Between elbow and wrist of a robot arm, a straight link joins two cast sockets whose mouths face each other 252.5 mm apart; each has a 68 mm bore, 15.5 mm deep, eight radial M3 screws 4.6 mm inside its mouth, and a slot for a 4 mm pin, centred 3.5 mm inside, that fixes the angle. The elbow can bend the link with 150 N m, cables run through its middle, and collars of 74 mm bore grip it 180 and 242 mm from the elbow's mouth. Its mass hangs on a shoulder drive with almost nothing in hand, the shop's boring bar reaches 116 mm into a bore, and 200 are needed a year.

Weight matters more than strength here. The tube is turned from 6061-T6 stock with a 60.3 mm bore, to 74 mm outside for the collars.

Each end carries a 67.96 mm spigot, 15.5 mm long, which slides into its socket with 0.04 mm of play. The spigot wall of 3.8 mm gives the M3 screws seven threads. At 150 N m the bending stress there stays under 20 MPa, even with the screw holes taken off.

Behind each spigot the bore opens to 67 mm, which leaves a 3.5 mm wall. The relief starts 6 mm from the shoulder and goes as far as the boring bar reaches; the middle 51.5 mm keeps the stock's bore. This takes out 2 × 94.5 mm × 667 mm² of metal, or 0.34 kg.

A reamed hole in each spigot holds the pin that finds the socket's slot, so the link goes in one way only. The 74 mm outside is painted. The spigots and the shoulder faces are masked: a coat of 0.05 mm would add 0.1 mm to a spigot's diameter, and its play is 0.04 mm.

The model, in CadQuery:

```python
"""Forearm tube."""

import cadquery as cq

FOREARM = 398
WRIST_OFFSET = 98
JOINT_GAP = 0.5
PILOT_PLAY = 0.04
RING_SCREWS = 8
CLOCK_PIN = (4, 8)
CLOCK_BACK = 3.5
SOCKET_BORE, SOCKET_DEPTH, SOCKET_SCREW, SOCKET_BACK = 68, 15.5, 3, 4.6
ELBOW_BRANCH = 92

NOSE, COLLAR = -42, 2
MOUTH = NOSE - JOINT_GAP - COLLAR  # where the next link's socket ends
BRANCH = WRIST_OFFSET + MOUTH
FORE_TUBE = (74, 60.325)

FORE_TUBE_LENGTH = FOREARM - ELBOW_BRANCH - BRANCH
LINK_WALL, LINK_SHOULDER, LINK_REACH = 3.5, 6, 116


def cylinder(d, z0, z1):
    return cq.Workplane("XY", origin=(0, 0, z0)).circle(d / 2).extrude(z1 - z0)


def radial_hole(d, z, angle=0):
    """A cutter through the spigot's wall, at an angle from +x."""
    wall = (SOCKET_BORE - FORE_TUBE[1]) / 2
    return (
        cq.Workplane("YZ", origin=(SOCKET_BORE / 2 + 1, 0, z))
        .circle(d / 2)
        .extrude(-(wall + 1.5))
        .rotate((0, 0, 0), (0, 0, 1), angle)
    )


def link_reliefs(tube, length):
    """Diameter, from and to: behind each spigot the bore opens out, as far as a boring bar reaches"""
    d, end = tube[0] - 2 * LINK_WALL, LINK_REACH - SOCKET_DEPTH
    return [(d, length - end, length - LINK_SHOULDER), (d, LINK_SHOULDER, end)]


def link_tube(tube, length):
    outside, bore = tube
    z0, z1 = -SOCKET_DEPTH, length + SOCKET_DEPTH
    part = (
        cylinder(SOCKET_BORE - PILOT_PLAY, z0, z1)
        .faces("<Z or >Z")
        .edges()
        .chamfer(0.8)
        .union(cylinder(outside, 0, length))
        .cut(cylinder(bore, z0 - 1, z1 + 1))
    )
    for d, start, end in link_reliefs(tube, length):
        part = part.cut(cylinder(d, start, end))
    for z in (-SOCKET_BACK, length + SOCKET_BACK):
        for k in range(RING_SCREWS):
            part = part.cut(radial_hole(SOCKET_SCREW, z, 360 * (k + 0.5) / RING_SCREWS))
    for z in (-CLOCK_BACK, length + CLOCK_BACK):
        part = part.cut(radial_hole(CLOCK_PIN[0] - 0.02, z))
    return part


result = link_tube(FORE_TUBE, FORE_TUBE_LENGTH)
```
